At each end of a robot tool changer a block passes five air lines (0.7 MPa) to the tool and shuts them when the tool leaves. Measured from the middle port's axis at the tool face, the ports lie at Y = 0, ±23 and ±48, and the tool's nozzles need a 10 mm mouth and a 5 mm throat. In each port a nozzle lifts a 6.35 mm ball by 1.5 mm off an O-ring of 5.5 x 1.5; a spring and an M8 x 1 plug with a 10 mm head, sealed by a like ring, stand behind it. Hoses leave sideways through M5 barbs. The changer's end face is at X = -6, 110 mm high, with a 10 x 5 mm keyway in its middle, M5 threads at Y = ±35.5, Z = -10, and 3 mm dowels standing 4 mm proud at Z = -4. Nothing may reach behind Z = -37. The same part serves both ends, 400 a year.

One milled bar of 7075-T6, 16 x 110 x 21.5 mm plus a 3 mm tongue, hard anodised, does for both ends because the ports are symmetrical about the middle one.

Each valve chamber is cut from the back. The ring's groove is 1.2 mm wide for a 1.5 mm cord, so it grips the ring by a fifth, and a 6.5 mm lip behind it lets the ball through but reaches past the middle of the cord, so the ring stays put. The closed ball rests on the edge of the 5 mm throat, which limits how far it can crush the ring. Behind the lip the chamber opens to 8 mm, where the barb's hole breaks in and air can pass round the lifted ball.

The dowels set the block flush with the tool face, so the tongue can be loose, at 9.7 mm in the 10 mm keyway. Two counterbored M5 screws pull the block on from the side. The block's dowel holes are reamed to 3.02 mm to slide on, and must be plugged for anodising: a hard coat of 0.03 mm, half of it growing inward from each side, would close them to 2.99 mm.

The model, in FreeCAD:

```python
"""Port block. Serves both ends. Its origin is the middle port."""

import FreeCAD as App
import Part
from FreeCAD import Vector
from math import radians, tan

BODY_H = 110
EDGE = 0.3  # chamfer on the edges that a hand meets
KEY_W = 10
BARB_TAP = (5, 0.8, 5, 7.5)
DRILL_POINT = 140
DOWEL_D = 3
BLOCK_W, BLOCK_T, TONGUE_H = 16, 21.5, 3
TONGUE_W = KEY_W - 0.3
PORT_INSET, PORT_Y = 6, (48, 23, 0, -23, -48)
BLOCK_SIDE = BLOCK_W - PORT_INSET
MOUTH_D, MOUTH_DEPTH, MOUTH_ANGLE, THROAT_D, THROAT_LEAD_Z, SEAT_Z = 10, 1.5, 118, 5, -3.2, -4
BARB_Z = -10
BLOCK_SCREW_Y, BLOCK_SCREW_D, BLOCK_BORE_D, BLOCK_BORE_DEPTH = (-35.5, 35.5), 5.5, 9.5, 5.5
BLOCK_DOWEL_Z = -4
BLOCK_DOWEL_HOLE = (DOWEL_D + 0.02, 5)
SEAT_GROOVE_D, SEAT_GROOVE_W = 8.5, 1.2  # grips a JIS S6 ring by a fifth of its cord
SEAT_LIP_D = 6.5  # just passes the ball, and reaches past the middle of the ring's cord
GALLERY_D, GALLERY_Z = 8, (-6, -10)
PLUG_THREAD_D = 8
PLUG_HEAD_T = 1.5
PLUG_NECK_L = 2
PLUG_SEAT_D, PLUG_SEAL_D = 10.2, 8.2


def point_of(d, angle=DRILL_POINT):
    """Length of a drill's point."""
    return d / 2 / tan(radians(angle / 2))


def tap_drill(tap):
    return round(tap[0] - tap[1] + 0.01, 1)


def outline(points):
    """A face within points."""
    return Part.Face(Part.makePolygon(points + points[:1]))


def turned(profile):
    """The solid that a profile of (radius, z) sweeps about Z."""
    face = outline([Vector(r, 0, z) for r, z in profile])
    return face.revolve(Vector(0, 0, 0), Vector(0, 0, 1), 360)


def tapped(tap):
    """A blind tapped hole from z = 0 down."""
    d, _, length, depth = tap
    core = tap_drill(tap)
    return turned([(0, 0), (d / 2, 0), (d / 2, -length), (core / 2, -length), (core / 2, -depth), (0, -depth - point_of(core))])


def pilot_of(hole):
    """Diameter and depth of the drill that goes before a reamer."""
    return round(hole[0] - 0.2, 1), hole[1] + 0.7


def reamed(hole):
    """A blind reamed hole (diameter, depth) from z = 0 down, with its lead-in."""
    (d, length), (core, depth) = hole, pilot_of(hole)
    return turned([(0, 0), (d / 2 + EDGE, 0), (d / 2, -EDGE), (d / 2, -length), (core / 2, -length), (core / 2, -depth), (0, -depth - point_of(core))])


def block_corners():
    inner, tip, y, edge = -PORT_INSET, -PORT_INSET - TONGUE_H, TONGUE_W / 2, BODY_H / 2
    return [(inner, -edge), (BLOCK_SIDE, -edge), (BLOCK_SIDE, edge), (inner, edge), (inner, y), (tip, y), (tip, -y), (inner, -y)]


mouth, throat = MOUTH_D / 2, THROAT_D / 2
slope = 1 / tan(radians(MOUTH_ANGLE / 2))
knee = (-THROAT_LEAD_Z + throat - MOUTH_DEPTH - mouth * slope) / (1 - slope)  # where the mouth's cone meets the throat's chamfer
groove_z, head_z = SEAT_Z - SEAT_GROOVE_W, PLUG_HEAD_T - BLOCK_T
seal_z = head_z + PLUG_NECK_L
port = turned([(0, 0), (mouth + EDGE, 0), (mouth, -EDGE), (mouth, -MOUTH_DEPTH), (knee, THROAT_LEAD_Z + knee - throat), (throat, THROAT_LEAD_Z), (throat, SEAT_Z),
               (SEAT_GROOVE_D / 2, SEAT_Z), (SEAT_GROOVE_D / 2, groove_z), (SEAT_LIP_D / 2, groove_z), (SEAT_LIP_D / 2, GALLERY_Z[0]),
               (GALLERY_D / 2, GALLERY_Z[0]), (PLUG_THREAD_D / 2, seal_z), (PLUG_SEAL_D / 2, seal_z), (PLUG_SEAL_D / 2, head_z + EDGE),
               (PLUG_SEAL_D / 2 + EDGE, head_z), (PLUG_SEAT_D / 2, head_z), (PLUG_SEAT_D / 2, -BLOCK_T), (0, -BLOCK_T)])
barb_tap = tapped(BARB_TAP).rotated(Vector(0, 0, 0), Vector(0, 1, 0), 90)
dowel_hole = reamed(BLOCK_DOWEL_HOLE).rotated(Vector(0, 0, 0), Vector(0, 1, 0), -90)

block = outline([Vector(x, y, 0) for x, y in block_corners()]).extrude(Vector(0, 0, -BLOCK_T))
tongue_edges = [e for e in block.Edges
                if e.CenterOfMass.x < -PORT_INSET - TONGUE_H / 2 - 0.1 and abs(e.BoundBox.ZLength - BLOCK_T) < 0.01]
block = block.makeChamfer(EDGE, tongue_edges)
block = block.makeChamfer(EDGE, [e for e in block.Edges if e.CenterOfMass.x > 0])

for y in PORT_Y:
    block = block.cut(port.translated(Vector(0, y, 0)))
    block = block.cut(barb_tap.translated(Vector(BLOCK_SIDE, y, BARB_Z)))
for y in BLOCK_SCREW_Y:
    head = Vector(BLOCK_SIDE, y, BARB_Z)
    block = block.cut(Part.makeCylinder(BLOCK_SCREW_D / 2, BLOCK_W + 1, head, Vector(-1, 0, 0)))
    block = block.cut(Part.makeCylinder(BLOCK_BORE_D / 2, BLOCK_BORE_DEPTH, head, Vector(-1, 0, 0)))
    block = block.cut(dowel_hole.translated(Vector(-PORT_INSET, y, BLOCK_DOWEL_Z)))

result = block
Part.show(result)
```
